The last gear of a micro servo also carries the arm. Datum: its axis and the wheel's underside, z up; sizes in mm. An 8-tooth pinion drives it: module 0.35, 25 degrees, shift 0.2, 5.075 away, full teeth up to z 3.95; ratio 2.625. Above, it runs in a 5 x 8 x 2 bearing from z 4.25. The arm has a 25-tooth 4.9 spline, needs about 3 mm above the case at z 7.1, and takes a 2 mm thread-forming screw.

From below enters a 2.5 shaft, up to z 3.65, with a flat on its top 3.2, 2.0 across; it must set a sensor's angle, and at mid-travel the flat faces away from the pinion. A 6 mm bearing's top lies at z -3.15, sunk in a fixed floor at z -2.65. Under this gear turns a 7.3 wheel on the pinion's axis, at z -2.45 to -0.15. Fixed blocks at z -2.65 to -0.15, 3 to 3.9 to either side, with faces 1.0 toward the pinion, must stop it 90 degrees each way. Stall is 0.216 N m, a third of it lasting, plus 22 N sideways on the spline's end. Damp air; 60,000 a year.

At stall the teeth carry 216 / 3.675 = 59 N. I use PA6-GF30 and 21 teeth with a 4.15 mm face. The root stress is then estimated at 83 MPa, against about 110 MPa for the damp material, and 28 MPa for the lasting load. Both need testing.

The gear turns only 90 degrees each way, so the teeth opposite the pinion never mesh. The stop lug runs up through them, 2 mm wide and 3.85 mm in radius, and hangs to z -2.5 to meet the blocks.

It is injection moulded and gated into the lug's foot, where the 0.65 mm over the lower bearing leaves room for the gate's vestige. The socket has a flat, so the shaft enters at one angle only.

The upper journal is 5.02 mm, a light push fit, with a 5.7 mm collar under the inner ring. The spline ends at z 10.2, 3.1 mm above the case, round a 1.6 mm pilot 6 mm deep.

CAD program (CadQuery, mm):

```python
"""Output gear. Its origin lies on the wheel's underside."""

import math
import cadquery as cq

DRAFT = 0.5
LEAD_IN = 0.15
PUSH_FIT = 0.02
HEAD_H = 0.65
NOTCH_WALL = 0.45
SPLINE_D = 4.9
SPLINE_TOP = 29.15
SPLINE_EDGE_R = 0.6
SPLINE_TEETH, SPLINE_DEPTH = 25, 0.15
ARM_PILOT_D, ARM_PILOT_DEPTH, COLLAR_D = 1.6, 6, 5.7
LUG_W = 2.0
LUG_R = 3.85
STAGES = [
    # module, pinion's teeth, wheel's teeth, pinion's shift in modules, backlash, face width
    (0.2, 9, 21, 0.3, 0.03, 0.6),
    (0.2, 9, 33, 0.3, 0.03, 0.8),
    (0.2, 10, 32, 0.25, 0.03, 1.4),
    (0.3, 8, 23, 0.3, 0.025, 2.3),
    (0.35, 8, 21, 0.2, 0.02, 4.15),
]
PRESSURE_ANGLE = 25
ADDENDUM = 0.95
ROOT_GAP = 0.035
WHEEL_GAP = 0.15
THRUST_GAP = 0.05
END_PLAY = 0.1
FACES = [face for *_, face in STAGES]
MOTOR_L = 12
STEP_Z = HEAD_H + NOTCH_WALL
MOTOR_Z = STEP_Z + THRUST_GAP
DECK_Z = MOTOR_Z + MOTOR_L
SOCKET_FLOOR = 0.35
PIN_B_SEAT = 1.15
LONG_PIN_Z = DECK_Z + SOCKET_FLOOR
FIRST_Z = LONG_PIN_Z + PIN_B_SEAT + THRUST_GAP
SECOND_Z = FIRST_Z + FACES[0] + WHEEL_GAP + THRUST_GAP
FOURTH_Z = SECOND_Z + FACES[1] + WHEEL_GAP + THRUST_GAP
OUTPUT_Z = FOURTH_Z + FACES[3] + WHEEL_GAP
THIRD_Z = OUTPUT_Z + FACES[4] + END_PLAY
UPPER_BEARING = (5, 8, 2)
CAGE_STEP = 0.15
PLATFORM_Z = FOURTH_Z - WHEEL_GAP - THRUST_GAP
UPPER_BEARING_Z = THIRD_Z
POT_H = 2.6
POT_Z = 12.6
SHANK_D, SHANK_AF, SHANK_FLAT_L, SENSOR_L = 2.5, 2.0, 3.2, 12.6
SENSOR_Z = POT_Z - POT_H


def lean(height, angle=DRAFT):
    """How far a drafted wall moves over that height."""
    return height * math.tan(math.radians(angle))


def polar(radius, angle):
    return radius * math.cos(math.radians(angle)), radius * math.sin(math.radians(angle))


def gear_outline(module, teeth, shift, backlash, dedendum, first):
    """Involute spur teeth, the first one centred on the angle first; each root is one arc, tangent to both flanks."""
    alpha = math.radians(PRESSURE_ANGLE)
    pitch_r = module * teeth / 2
    base_r, tip_r, root_r = pitch_r * math.cos(alpha), pitch_r + module * (ADDENDUM + shift), pitch_r + module * shift - dedendum
    thickness = module * (math.pi / 2 + 2 * shift * math.tan(alpha)) - backlash / 2
    half_tooth = thickness / (2 * pitch_r) + math.tan(alpha) - alpha
    half_gap = math.pi / teeth - half_tooth

    def flank(roll, side, middle):
        return polar(base_r * math.hypot(1, roll), middle + side * math.degrees(half_tooth - roll + math.atan(roll)))

    def root_depth(roll):
        """The radius that a root arc reaches if it leaves the flank at that roll angle."""
        return base_r * (1 / math.cos(roll + half_gap) - math.tan(roll + half_gap) + roll)

    end = math.sqrt((tip_r / base_r) ** 2 - 1)
    start = min((end * k / 1000 for k in range(20, 1000)), key=lambda roll: abs(root_depth(roll) - root_r))
    rolls = [start + (end - start) * k / 5 for k in range(6)]
    outline = cq.Workplane("XY").moveTo(*flank(start, -1, first))
    for k in range(teeth):
        middle = first + k * 360 / teeth
        outline = (
            outline.spline([flank(roll, -1, middle) for roll in rolls[1:]], includeCurrent=True)
            .threePointArc(polar(tip_r, middle), flank(end, 1, middle))
            .spline([flank(roll, 1, middle) for roll in rolls[-2::-1]], includeCurrent=True)
            .threePointArc(polar(root_r, middle + 180 / teeth), flank(start, -1, middle + 360 / teeth))
        )
    return outline.close()


def drive_way(stage):
    """The angle from a pinion to its wheel: 180 degrees in the second stage, 0 in the others, this gear's too."""
    return 180 if stage == 1 else 0


def wheel_outline(stage):
    """A gap lies on the line of centres."""
    module, _, teeth, shift, backlash, _ = STAGES[stage]
    return gear_outline(module, teeth, -shift, backlash, module * ADDENDUM + ROOT_GAP, drive_way(stage) + 180 + 180 / teeth)


def spline_outline():
    """Teeth with round crests and roots."""
    step = 90 / SPLINE_TEETH
    crest, middle, root = (SPLINE_D / 2 - SPLINE_DEPTH * share for share in (0, 0.5, 1))
    outline = cq.Workplane("XY").moveTo(*polar(middle, -step))
    for k in range(SPLINE_TEETH):
        angle = 4 * step * k
        outline = (
            outline.threePointArc(polar(crest, angle), polar(middle, angle + step))
            .threePointArc(polar(root, angle + 2 * step), polar(middle, angle + 3 * step))
        )
    return outline.close()


def keyed_section(diameter, across, play=0.0):
    """A shaft's section, its flat toward +x."""
    radius = (diameter + play) / 2
    flat = across + (play - diameter) / 2
    half = math.sqrt(radius**2 - flat**2)
    return cq.Workplane("XY").moveTo(flat, -half).lineTo(flat, half).threePointArc((-radius, 0), (flat, -half)).close()


foot, seat, top = (z - OUTPUT_Z for z in (PLATFORM_Z + WHEEL_GAP, UPPER_BEARING_Z, SPLINE_TOP))
spline_z = seat + UPPER_BEARING[2] + CAGE_STEP
upper_r, socket_r = (UPPER_BEARING[0] + PUSH_FIT) / 2, (SHANK_D - PUSH_FIT) / 2

# The wheel, and the upper journal with a shoulder for its inner ring
gear = (
    cq.Workplane("XZ")
    .polyline([
        (0, 0),
        (COLLAR_D / 2, 0),
        (COLLAR_D / 2, seat),
        (upper_r, seat),
        (upper_r, spline_z - CAGE_STEP),
        (SPLINE_D / 2 + PUSH_FIT, spline_z),
        (0, spline_z),
    ])
    .close()
    .revolve(360, (0, 0, 0), (0, 1, 0))
    .union(wheel_outline(4).extrude(FACES[4]))
)

# Stop lug; it runs up through the teeth that never mesh
lug = (
    cq.Workplane("XY", origin=(0, 0, foot))
    .circle(LUG_R)
    .circle(socket_r + LEAD_IN)
    .extrude(FACES[4] - foot)
    .intersect(
        cq.Workplane("XY", origin=(0, 0, foot))
        .box(2 * LUG_R, LUG_W, FACES[4] - foot, centered=(False, True, False))
    )
)
gear = gear.union(lug)

# Spline with a rounded end
spline = (
    cq.Workplane("XY", origin=(0, 0, spline_z))
    .circle(SPLINE_D / 2 + PUSH_FIT)
    .extrude(top - spline_z)
    .faces(">Z")
    .edges()
    .fillet(SPLINE_EDGE_R)
    .intersect(spline_outline().extrude(top).translate((0, 0, spline_z)))
)
gear = gear.union(spline)

# Pilot hole for the arm's screw
gear = gear.cut(
    cq.Workplane(obj=cq.Solid.makeCone(
        ARM_PILOT_D / 2 - lean(ARM_PILOT_DEPTH), ARM_PILOT_D / 2, ARM_PILOT_DEPTH, cq.Vector(0, 0, top - ARM_PILOT_DEPTH)
    ))
).cut(
    cq.Workplane(obj=cq.Solid.makeCone(
        ARM_PILOT_D / 2 - LEAD_IN, ARM_PILOT_D / 2 + LEAD_IN, 2 * LEAD_IN, cq.Vector(0, 0, top - 2 * LEAD_IN)
    ))
)

# Keyed socket for the sensor shaft
socket_top = SENSOR_Z + SENSOR_L - OUTPUT_Z
gear = (
    gear.cut(cq.Workplane(obj=cq.Solid.makeCone(socket_r + LEAD_IN, socket_r, LEAD_IN)))
    .cut(cq.Workplane("XY").circle(socket_r).extrude(socket_top - SHANK_FLAT_L + LEAD_IN))
    .cut(keyed_section(SHANK_D, SHANK_AF, -PUSH_FIT).extrude(socket_top))
)

result = gear
```
